- Job: closes the rear of a servo motor, carries the rear bearing's holder and the power receptacle, and gives the earth lead a screwed joint.
- Datum: the core's rear face and the shaft axis; angles from the right, seen from the rear, top at 90°.
- Core: octagon, 126 mm across flats. Two 5 mm pins at radius 64, at 112.5° and 292.5°, enter 8 mm. Four M5 bolts at radius 64, from 67.5° in steps of 90°, end at 54.5 mm; their last 35 mm is threaded.
- End turns reach radius 57 and 31 mm back.
- Bearing holder: 84 mm spigot, 8 mm long, on a back face at 66 mm; four M4 at radius 48, from 67.5°. It brings about 275 N radially.
- Cap: four M4 at radius 62.5, from 22.5°, entering 8.5 mm.
- Power receptacle on top: 25.4 mm barrel, four M3 on a 27 mm square; seat at most 80 mm above the axis.
- Room: 130 mm square, except for the receptacle's seat. Coolant mist outside.
- 20,000 a year.

The shape is a deep hollow box with bosses, and 20,000 a year pays for a die, so it is cast in A380. The sides part at 44 mm and taper both ways, 0.75° toward the core and 1.5° toward the back. The receptacle's seat is centred on that parting, so it can taper both ways too. A slide cores its hole, about 26.5 mm across.

The hollow starts at radius 60, which leaves about 2.5 mm round the end turns and 3 mm of wall at the flats. The tie bolts run in 5.5 mm clearance to 42 mm and then have 12 mm of thread, 2.4 diameters in aluminium. A small window at each bolt lets the thread run out.

The back wall is 4 mm, deepened to an 11 mm collar round the opening to guide the 8 mm spigot. Back face and opening are turned after the bracket is bolted to the core, so the bearing runs true to the core's bore. The earth screw has its own boss inside, at radius 48.

CAD program (CadQuery, mm):

```python
"""Rear bracket."""

import math
import cadquery as cq

FLATS = 126  # the octagon of core, brackets and cap rim
CORNER = 22.5  # angle of its first corner
CORNER_R = 1
REAR_L = 66
TIE_R = 64
TIE_ANGLE = 67.5
TIE_HOLE = 5.5
DOWEL_D = 5
DOWEL_IN = 8
STOCK = 0.5  # on cast faces that are machined
BODY_DRAFT, CORE_DRAFT = 0.75, 1
ROOM_R = 60  # mouth of the hollows for the end turns
TAP_DRILL = {2: 1.6, 3: 2.5, 4: 3.3, 5: 4.2}
REAR_PARTING, REAR_DRAFT = 44, 1.5
REAR_WALL, REAR_OPENING, REAR_COLLAR = 4, 84, 11  # the rotor passes the opening
TIE_THREAD_FROM = 42
WINDOW_FROM, WINDOW_W, WINDOW_D, WINDOW_R = 54, 5, 22, 71.8  # where the tie bolts' thread runs out
POWER_SEAT, POWER_SEAT_Y, POWER_HOLE = 35, 72, 26.5
EARTH_R, EARTH_ANGLE, EARTH_BOSS = 48, 180, 52
HOLDER_SCREW_R = 48
CAP_SCREW_R = 62.5
POWER = (35, 27, 28.6, 25.4)  # shell 18, 1 1/8-18 UNEF


def polar(r, angle):
    return r * math.cos(math.radians(angle)), r * math.sin(math.radians(angle))


def circle_of(r, first, count):
    return [polar(r, first + 360 * k / count) for k in range(count)]


def square_of(pitch):
    return [(i * pitch / 2, j * pitch / 2) for i, j in ((1, 1), (-1, 1), (-1, -1), (1, -1))]


def rise(length, angle):
    return length * math.tan(math.radians(angle))


def outline(corners):
    """A sketch through corners (u, v), or (u, v, radius) where they are rounded."""
    points = [c[:2] for c in corners]
    sketch = cq.Sketch().polygon([*points, points[0]])
    for c in corners:
        if len(c) == 3:
            nearest = cq.selectors.NearestToPointSelector((c[0], c[1], 0))
            sketch = sketch.reset().vertices(nearest).fillet(c[2])
    return sketch.reset()


def turned(corners):
    """Half a section, from corners (r, z), turned about z."""
    return cq.Workplane("XZ").placeSketch(outline(corners)).revolve(360, (0, 0), (0, 1))


def octagon(flats, radius):
    corners = circle_of(flats / 2 / math.cos(math.radians(CORNER)), CORNER, 8)
    return cq.Sketch().polygon([*corners, corners[0]]).vertices().fillet(radius).reset()


def drilling(*steps):
    """A blind hole down from z = 0 in steps (diameter, depth); it ends in the drill's point."""
    corners, top = [(0, 0)], 0
    for d, depth in steps:
        corners += [(d / 2, -top), (d / 2, -depth)]
        top = depth
    return turned([*corners, (0, -top - rise(d / 2, 20))])


def rearward(hole, points):
    """Holes that go in from the front."""
    tool = hole.rotate((0, 0, 0), (1, 0, 0), 180).val()
    return cq.Workplane("XY").pushPoints(points).eachpoint(tool, True)


def forward(shape, points, z):
    return cq.Workplane("XY", origin=(0, 0, z)).pushPoints(points).eachpoint(shape, True)


def on_top(y, z):
    """A face on top of the motor: its z points up, its y to the front."""
    return cq.Plane(origin=(0, y, z), xDir=(1, 0, 0), normal=(0, 1, 0))


TIES = circle_of(TIE_R, TIE_ANGLE, 4)
STACK_PINS = circle_of(TIE_R, CORNER, 4)
REAR_DOWELS = STACK_PINS[1::2]
HOLDER_SCREWS = circle_of(HOLDER_SCREW_R, TIE_ANGLE, 4)
CAP_SCREWS = circle_of(CAP_SCREW_R, CORNER, 4)
WINDOWS = circle_of(WINDOW_R, TIE_ANGLE, 4)
EARTH_AT = polar(EARTH_R, EARTH_ANGLE)


def rear_casting():
    """The rear bracket as it leaves the die."""
    wall, collar, opening = REAR_L - REAR_WALL, REAR_L - REAR_COLLAR, REAR_OPENING / 2
    widest = octagon(FLATS + 2 * rise(REAR_PARTING, BODY_DRAFT), CORNER_R + 0.6)
    half, foot = POWER_SEAT / 2, FLATS / 2 - 2
    parting = cq.Workplane("XY", origin=(0, 0, REAR_PARTING))
    front = (
        parting.placeSketch(widest)
        .extrude(REAR_PARTING + STOCK, taper=BODY_DRAFT)
        .mirror("XY", (0, 0, REAR_PARTING))
    )
    rear = parting.placeSketch(widest).extrude(REAR_L + STOCK - REAR_PARTING, taper=REAR_DRAFT)

    # seat of the power receptacle, drafted both ways from the parting
    seat = (
        cq.Workplane(on_top(foot, REAR_PARTING))
        .placeSketch(outline([
            (half + 0.3, 0), (half, half, 3), (-half, half, 3),
            (-half - 0.3, 0), (-half, -half, 3), (half, -half, 3),
        ]))
        .extrude(POWER_SEAT_Y + STOCK - foot)
    )
    casting = (
        front.union(rear)
        .union(seat)
        .edges(cq.selectors.BoxSelector(
            (-half - 2, foot + 1, REAR_PARTING - half - 2),
            (half + 2, foot + 4, REAR_PARTING + half + 2),
        ))
        .fillet(1.5)
    )

    # hollow for the end turns and leads, with the collar of the opening
    casting = casting.cut(turned([
        (0, -STOCK),
        (ROOM_R, -STOCK),
        (ROOM_R - rise(wall, CORE_DRAFT), wall, 2),
        (opening + 3.8, wall, 1.5),
        (opening + 3.4, collar, 1),
        (opening - 0.8, collar),
        (opening - 0.3, REAR_L + STOCK),
        (0, REAR_L + STOCK),
    ]))

    # bosses for the holder's screws
    height = wall - collar - 0.5
    casting = casting.union(forward(cq.Solid.makeCone(4, 4.3, height), HOLDER_SCREWS, wall - height))
    # boss for the earth terminal
    casting = casting.union(forward(cq.Solid.makeCone(4.1, 4.5, wall - EARTH_BOSS), [EARTH_AT], EARTH_BOSS))

    power_core = cq.Solid.makeCone(
        POWER_HOLE / 2 - 0.6,
        POWER_HOLE / 2 + 0.3,
        17,
        cq.Vector(0, POWER_SEAT_Y + STOCK - 17, REAR_PARTING),
        cq.Vector(0, 1, 0),
    )
    return casting.cut(cq.Workplane(obj=power_core))


opening = REAR_OPENING / 2
bracket = rear_casting().cut(
    cq.Workplane("XY", origin=(0, 0, -1)).box(2 * FLATS, 2 * FLATS, 1, centered=(True, True, False))
)

# turned once the frame is bolted, true to the core's bore: back face and the opening H7
bracket = bracket.cut(turned([
    (0, REAR_L - REAR_COLLAR - 1),
    (opening, REAR_L - REAR_COLLAR - 1),
    (opening, REAR_L - 0.5),
    (opening + 0.5, REAR_L),
    (FLATS, REAR_L),
    (FLATS, REAR_L + 1),
    (0, REAR_L + 1),
]))

power_seat = cq.Workplane(on_top(POWER_SEAT_Y, REAR_PARTING))
bracket = bracket.cut(power_seat.box(2 * POWER_SEAT, 2 * POWER_SEAT, 1, centered=(True, True, False)))
bracket = bracket.cut(
    power_seat.pushPoints(square_of(POWER[1])).eachpoint(drilling((3, 7), (TAP_DRILL[3], 8.5)).val(), True)
)

bracket = (
    bracket
    .cut(forward(cq.Solid.makeCylinder(WINDOW_D / 2, WINDOW_W), WINDOWS, WINDOW_FROM))
    .cut(rearward(drilling((TIE_HOLE, TIE_THREAD_FROM), (5, WINDOW_FROM + 1)), TIES))
    .cut(rearward(drilling((DOWEL_D, DOWEL_IN + 1)), REAR_DOWELS))
    .cut(forward(drilling((4, 10), (TAP_DRILL[4], 12)).val(), CAP_SCREWS, REAR_L))
    .cut(cq.Workplane("XY").pushPoints([*HOLDER_SCREWS, EARTH_AT]).circle(2).extrude(REAR_L + 1))  # M4
)

result = bracket
```
